A cylinder's fork swings on a machine's eye about this pin, which a spring clip at each end keeps in place. All positions are from mid-length, the same on both sides.

What it has to do:
- Run dry in two plastic bushes, bore 10.025 to 10.083 mm, lying from 13.75 to 21.75 mm.
- Pass through an eye 25.4 to 25.8 mm wide, bore 10 H9. The finished pin is 10 e8 (9.953 to 9.975).
- Carry 804 N from the eye, half into each bush, with a factor of 3 on yield.
- Hold the clips outside the lug faces, which stand at 22.35 mm. A clip's flat fork is 0.4 mm thick with an 8.2 mm slot, and its back bows 0.7 mm toward the lug. Its latch rides over the pin's end, then rings it up to 2.8 mm outward of the fork's inner face.
- Float endways 0.2 to 0.5 mm each way with the bows on the lugs.
- Go in from either side, and end within 32 mm.
- Resist damp air.

We need 60,000 a year.

Since it must enter from either side, the pin has no head and both ends are alike. That lets it be turned from 10 mm bright bar in free-cutting steel, ground to 9.95 mm and zinc plated; 0.008 mm of zinc brings it to 9.966.

With the whole load at mid-length, bending is 402 × 17.75 / 97 = 74 MPa, well within a third of this steel's yield.

Each groove is 8 mm across, so the 8.2 mm slot slides over its floor and catches nearly 0.9 mm of head on each side. It is 1 mm wide, with its outer wall at 23.75 mm. From the lug that leaves 1.4 - 0.4 - 0.7 = 0.3 mm of float.

The head beyond is 3.5 mm long, giving 54.5 mm overall. Its 1 mm chamfer lies just outside the seated latch and serves as the ramp that lifts it.

The part in FreeCAD (millimetres):

```python
"""Pin."""

import FreeCAD as App
import Part
from FreeCAD import Vector

PIN_D = 9.95  # 10 e8 once plated
PIN_L, PIN_CHAMFER = 54.5, 1
HEAD_L = 3.5
GROOVE_D, GROOVE_W = 8, 1
GROOVE_X = PIN_L / 2 - HEAD_L

pin = Part.makeCylinder(PIN_D / 2, PIN_L, Vector(0, 0, -PIN_L / 2))
pin = pin.makeChamfer(PIN_CHAMFER, [e for e in pin.Edges if isinstance(e.Curve, Part.Circle)])
for z in (-GROOVE_X, GROOVE_X - GROOVE_W):
    groove = Part.makeCylinder(PIN_D, GROOVE_W, Vector(0, 0, z))
    groove = groove.cut(Part.makeCylinder(GROOVE_D / 2, GROOVE_W, Vector(0, 0, z)))
    pin = pin.cut(groove)

result = pin
Part.show(result)
```
